A robot's head turns on a ring gear, and its cable must not be wound up. Two fixed stops limit the travel.

- The gear has a lug 24 mm wide that points at the neck's axis and reaches in to a radius of 52 mm. It sweeps 12 to 20 mm above the deck.
- The deck is 5 mm aluminium. It has an M5 thread for each stop, 62 mm from the axis and 100.9° to either side of the lug's middle position.
- The lug must meet the stop after 83 to 87° of travel.
- The neck drive pushes with up to 4 N m, which is 65 N at the stop.
- Fifty robots a year need two each.

A sleeve round a screw is enough: the screw clamps it to the deck, and its side is the stop. I saw it from aluminium tube, 10 mm outside with a 2 mm wall. The 6 mm bore passes an M5 screw.

The diameter sets the angle. Lug and stop touch when their middles are 17 mm apart, half of 24 plus half of 10. At 62 mm radius that is 15.9°, so the head stops after 100.9 - 15.9 = 85°.

The tube is 20 mm long, level with the top of the lug, so the lug meets it over its full 8 mm. A 65 N push, 16 mm up, bends the tube with about 1 N m, or 12 MPa. Sawing to length is the only shaping.

CAD program (build123d, mm):

```python
"""Neck stop."""

from build123d import *

HEAD_Z = 738
DECK_Z = 651
DECK_T = 5
RACE_H = 10
RACE_LIFT = 2
GEAR_T = 8
HEAD_PLATE_T, SPACER_D, SPACER_WALL = 5, 10, 2
DECK_TOP = DECK_Z + DECK_T
GEAR_Z = DECK_TOP + RACE_LIFT + RACE_H
HEAD_PLATE_Z = HEAD_Z - HEAD_PLATE_T
SPACERS = {"Neck pillar": HEAD_PLATE_Z - GEAR_Z, "Neck stop": GEAR_Z + GEAR_T - DECK_TOP}
d = SPACER_D
wall = SPACER_WALL
length = SPACERS["Neck stop"]

with BuildPart() as tube:
    with BuildSketch():
        Circle(d / 2)
        Circle(d / 2 - wall, mode=Mode.SUBTRACT)
    extrude(amount=length)

result = tube.part
```
